A gripper hangs from a robot by a flat aluminium plate, 310 × 520 mm and 15 mm thick, which is screwed up against a round face with a central recess of 80 H7, 8 mm deep. This part stands on the plate and centres it in the recess while the screws go in; should they slip, it also takes the sideways force of 130 kg at 17 m/s², about 2.2 kN. Nothing may stand out under the plate, the gripper is changed a few times a year, and 40 are made a year.

Milling this step out of the plate would mean starting from 21 mm stock and cutting nearly all of its face away. A separate disc pressed into a 15 mm plate is much less work.

The disc is 79.98 mm across, a close slide in the 80 mm recess. It is 6 mm high, so it stays 2 mm off the recess's floor and the plate seats on its own face. A chamfer on the upper rim lets it find the recess.

Below it a 25.04 mm stub is pressed into a reamed 25 mm hole, with a tapered end to start it. The stub is 14 mm long and ends 1 mm inside the plate. With 2.2 kN sideways it presses on the aluminium with about 2,200 / (25 × 12) = 7 MPa. C45 keeps its edges through repeated changes, and the part is turned from bar, stub first.

The model, in FreeCAD:

```python
"""Centring boss."""

import FreeCAD as App
import Part
from FreeCAD import Vector

PLAY = 0.02
TOOL_RECESS = 80
TOP_PLATE = (310, 520, 15)


def turned(profile):
    """A half section (radius, height) revolved about the Z axis."""
    points = [Vector(radius, 0, height) for radius, height in profile]
    face = Part.Face(Part.makePolygon(points + points[:1]))
    return face.revolve(Vector(0, 0, 0), Vector(0, 0, 1), 360)


CENTRING_BOSS = [
    (0, 1 - TOP_PLATE[2]),
    (11.8, 1 - TOP_PLATE[2]),
    (12.52, 3 - TOP_PLATE[2]),
    (12.52, 0),
    ((TOOL_RECESS - PLAY) / 2, 0),
    ((TOOL_RECESS - PLAY) / 2, 5),
    (TOOL_RECESS / 2 - 1, 6),
    (0, 6),
]

result = turned(CENTRING_BOSS)
Part.show(result)
```
